- Gives the thin tube that carries a drone's spray nozzle a solid top end to fasten by.
- Tube: aluminium, 18 mm outside, 16 mm bore.
- Datum: underside of the hanger's 2 mm floor, which has a 5.5 mm hole on the tube's axis. One M5 x 12 button-head screw comes down through it.
- The tube must never work loose, but screw and hanger come apart for repairs.
- Loads: a 20 N push at the nozzle tip, 240 mm below the datum, so 4.8 N m of bending. The same push on the hose inlet, 58 mm off the axis, twists the tube with 1.2 N m.
- Spray chemicals, vibration.
- 1,200 a year.

A 1 mm wall can't hold a thread, so the tube needs an insert. I turn it from 6061 bar and bond it in, which needs no holes through the tube.

The plug is 15.92 mm across in a 16 mm bore, leaving 0.04 mm all round for the adhesive, and goes in 14 mm. Its bond covers about 675 mm². The twist loads that with 1,160 / (675 × 8) = 0.2 N/mm², very little for a structural adhesive. Bending is carried by the plug bearing on the tube's wall, not by the glue.

A collar, 18 mm wide and 1.5 mm thick, stops the tube and gives the joint its full width against the hanger. At that radius of 9 mm the push asks 4,800 / 9 = 530 N of the screw, which an M5 holds easily.

The M5 hole runs through, so the screw gets 10 mm of thread, twice its diameter.

The twist acts about the screw's own axis, so only friction under the collar keeps the tube from turning. So I set the screw's torque at 4 N m: it clamps with about 4,000 N, and the collar holds 0.15 × 4,000 × 6.4 = 3,800 N mm, or 3.8 N m against 1.2. The plug has nothing of its own to stop vibration from undoing the screw, so the thread gets medium thread locker, which a hex key still breaks for repairs.

The model, in build123d:

```python
"""Drop plug. Bonded into the top of a drop tube, which stops on its collar at z = 0. The datum, the hanger's underside, lies at z = 1.5."""

from build123d import *

BOND = 0.04  # play of a bonded round seat
DROP_D = 18
DROP_WALL = 1
PLUG_L = 14
PLUG_COLLAR = 1.5
PLUG_D = DROP_D - 2 * DROP_WALL - 2 * BOND


def turned(points):
    """The half section (radius, height) of a round piece."""
    with BuildSketch(Plane.XZ) as half:
        with BuildLine():
            Polyline(*points, close=True)
        make_face()
    return half.sketch


# the M5 thread runs through; its screw goes in with medium thread locker, at 4 N m
r = PLUG_D / 2
with BuildPart() as plug:
    revolve(turned([(2.5, PLUG_COLLAR), (DROP_D / 2, PLUG_COLLAR), (DROP_D / 2, 0), (r, 0), (r, 0.5 - PLUG_L), (r - 0.5, -PLUG_L), (2.5, -PLUG_L)]), Axis.Z)

result = plug.part
```
